Three tubular struts hold the feed above a dish antenna, and each needs an end piece that joins it to the dish; three a year. The strut is aluminium tube, 25 mm outside and 23 inside. Its axis meets the dish at 20.6 degrees from the surface's normal. The dish is 0.8 mm aluminium sheet, hollow toward the strut with a radius of about 1.4 m or more, and has a 12 mm hole where the axis passes. A lead of 4 mm runs from inside the strut through that hole. At launch the strut pushes or pulls with about 150 N. Nothing may pierce the dish besides the hole.

With no further holes allowed, the joint is glued at both ends. I turn the foot from 6061-T6: a flange 34 across and a spigot of 22.9 mm, 19 long, that slides into the strut with room for glue. The sole is then milled at 20.6 degrees on an angle plate, so the strut stands at its angle without a shim. It can stay flat, since over 34 mm the dish curves away by only 0.1 mm, which the glue fills. The flange is 10 mm thick on the axis, and the slant leaves 3.6 at its thin side. A 10 mm bore lets the lead through. The sole has over 800 mm² of glue, so 150 N means less than 0.2 MPa, and the load is spread over the thin sheet.

The model, in CadQuery:

```python
"""Strut foot."""

import math
import cadquery as cq

BOND = 0.1  # room for glue, on the diameter: 0.05 all round
FEED_Z = 3005
FOCAL = 664  # one paraboloid from the middle to the rim, with its focus in the horn's mouth
REFLECTOR_Z = FEED_Z - FOCAL
STRUT_ANGLE = 46
STRUT_APEX = 3059
STRUT_D = 25
STRUT_WALL = 1
STRUT_SLOPE = math.tan(math.radians(STRUT_ANGLE))
STRUT_FOOT_R = 2 * FOCAL * (math.sqrt(STRUT_SLOPE**2 + (STRUT_APEX - REFLECTOR_Z) / FOCAL) - STRUT_SLOPE)
STRUT_SLANT = 90 - STRUT_ANGLE - math.degrees(math.atan(STRUT_FOOT_R / (2 * FOCAL)))  # of a foot's sole
STRUT_FOOT_D = 34
STRUT_FOOT_T = 10
STRUT_WAY = 10

SOLE_DOWN = math.ceil(STRUT_FOOT_D / 2 * math.tan(math.radians(STRUT_SLANT)))


def strut_foot_blank():
    spigot, top = (STRUT_D - BOND) / 2 - STRUT_WALL, STRUT_FOOT_T + 19
    return (
        cq.Workplane("XY", origin=(0, 0, -SOLE_DOWN))
        .circle(STRUT_FOOT_D / 2)
        .extrude(SOLE_DOWN + STRUT_FOOT_T)
        .faces(">Z")
        .edges()
        .chamfer(1)
        .faces(">Z")
        .workplane(origin=(0, 0, STRUT_FOOT_T))
        .circle(spigot)
        .extrude(top - STRUT_FOOT_T)
        .faces(">Z")
        .edges()
        .chamfer(0.8)
        .faces(">Z")
        .workplane(origin=(0, 0, top))
        .hole(STRUT_WAY)
    )


below_sole = (
    cq.Workplane("XY")
    .transformed(rotate=(STRUT_SLANT, 0, 0))
    .rect(2 * STRUT_FOOT_D, 2 * STRUT_FOOT_D)
    .extrude(-STRUT_FOOT_D)
)
foot = strut_foot_blank().cut(below_sole)

result = foot
```
